This vessel holds jars in steam at up to 107 kPa on a gas hob, must stand steady and must take 160 kPa without set; 100,000 are needed a year. From the hob and the vertical axis, quart jars fill a 300 mm circle up to 192 mm, and pints reach 277 mm, at most 10 mm above the rim, whose top meets a rubber lip at 157.5 to 159 mm radius. The lid has eight inward lugs, 21.5° long with tips at 161.8 mm radius, which enter from above, turn 22.5° and pull up with 8.8 kN on faces 4 mm below the sealing plane, while a 6.4° wide stop travels between two of the rim's holding points; the lid's skirt leaves room to 166 mm radius, and two opposite handle studs with 7 mm shanks sit 31 mm below the sealing plane.

The shape is a deep cup with an interrupted flange, so I draw it in one piece from 4 mm aluminium 3003, which stands the redraws.

- **Wall:** the 305 mm bore clears the jars by 5 mm. Hoop stress is only 0.107 × 152.5 / 4 = 4 MPa.
- **Bottom:** a flat one would sag about 1.4 mm and rock. It is domed inward at 1000 mm radius and stands on a 20 mm heel.
- **Flange:** its 4 mm thickness fills the space between the sealing plane and the lid's lugs. It is continuous to 161 mm radius, so the rubber lip never crosses a gap.
- **Lugs:** eight of 16° reach 166 mm radius and overlap the lid's by 4.2 mm. The 29° gaps pass the lid's lugs and give the stop its travel.

Root corners have 2 mm radii. I estimate 145 MPa there at 160 kPa, about the sheet's yield, so this is the place to test. The stud holes are pierced after drawing, which would distort them.

CAD program (CadQuery, mm):

```python
"""Pot."""

from math import asin, cos, degrees, hypot, radians, sin
import cadquery as cq

BORE, POT_H, HEEL_R = 305, 274, 20
SHEET, DISH_R = 4, 1000  # the bottom is domed inward: at 15 psi it stays under 60 MPa and on its heel
POT_R = BORE / 2 + SHEET
DISH_ARC = degrees(asin((POT_R - HEEL_R) / (DISH_R + HEEL_R)))
DISH_H = (DISH_R + HEEL_R) * (1 - cos(radians(DISH_ARC)))
LID_R = 172
EDGE_R = 6
LID_T = 3  # thickness of the lid's sheet
LID_Z = POT_H - SHEET - LID_T
LUGS = 8
POT_LUG_ARC = 16
LID_LUG_ARC = 21.5
FLANGE_R, FLANGE_BEND, ROOT_R = 161, 2, 2
LUG_R, LUG_PITCH = LID_R - EDGE_R, 360 / LUGS
LUG_END = LID_LUG_ARC / 2  # when locked, the lugs of pot and lid end together
STUD_Z = 243
SOFT_R = 1
RIVET_D = 7


def sector(r0, r1, z0, z1, start, arc):
    """Part of a ring about z."""
    return (
        cq.Workplane("XZ")
        .polyline([(r0, z0), (r1, z0), (r1, z1), (r0, z1)])
        .close()
        .revolve(arc, (0, 0, 0), (0, 1, 0))
        .rotate((0, 0, 0), (0, 0, 1), start)
    )


def on_arc(center, radius, angle):
    """Point of an arc in the pot's profile."""
    return (center[0] + radius * cos(radians(angle)), center[1] + radius * sin(radians(angle)))


def drawn_pot(flange_r):
    """The pot before its flange is trimmed."""
    dish = (0, DISH_H - DISH_R)
    heel = (POT_R - HEEL_R, HEEL_R)
    bend = (POT_R + FLANGE_BEND, POT_H - SHEET - FLANGE_BEND)
    heel_mid = -(90 + DISH_ARC) / 2
    dish_in, heel_in, bend_in = DISH_R + SHEET, HEEL_R - SHEET, FLANGE_BEND + SHEET
    return (
        cq.Workplane("XZ")
        .moveTo(0, DISH_H)
        .threePointArc(on_arc(dish, DISH_R, 90 - DISH_ARC / 2), on_arc(dish, DISH_R, 90 - DISH_ARC))
        .threePointArc(on_arc(heel, HEEL_R, heel_mid), (POT_R, HEEL_R))
        .lineTo(POT_R, bend[1])
        .threePointArc(on_arc(bend, FLANGE_BEND, 135), (bend[0], POT_H - SHEET))
        .lineTo(flange_r, POT_H - SHEET)
        .lineTo(flange_r, POT_H)
        .lineTo(bend[0], POT_H)
        .threePointArc(on_arc(bend, bend_in, 135), (POT_R - SHEET, bend[1]))
        .lineTo(POT_R - SHEET, HEEL_R)
        .threePointArc(on_arc(heel, heel_in, heel_mid), on_arc(dish, dish_in, 90 - DISH_ARC))
        .threePointArc(on_arc(dish, dish_in, 90 - DISH_ARC / 2), (0, DISH_H + SHEET))
        .close()
        .revolve(360, (0, 0, 0), (0, 1, 0))
    )


def upright_at(radius):
    """Test for edges at a distance from the z axis."""
    return lambda e: abs(hypot(e.Center().x, e.Center().y) - radius) < 0.1


gap = sector(FLANGE_R, LID_R, LID_Z, POT_H + SHEET, LUG_END, LUG_PITCH - POT_LUG_ARC)
gaps = (
    cq.Workplane("XY")
    .polarArray(0, 0, 360, LUGS)
    .eachpoint(lambda loc: gap.val().moved(loc))
)
pot = drawn_pot(LUG_R).cut(gaps)
pot = pot.edges("|Z").filter(upright_at(FLANGE_R)).fillet(ROOT_R)
pot = pot.edges("|Z").filter(upright_at(LUG_R)).fillet(SOFT_R)
rivet_holes = (
    cq.Workplane("YZ", origin=(0, 0, STUD_Z))
    .circle(RIVET_D / 2)
    .extrude(LID_R, both=True)
)

result = pot.cut(rivet_holes)
```
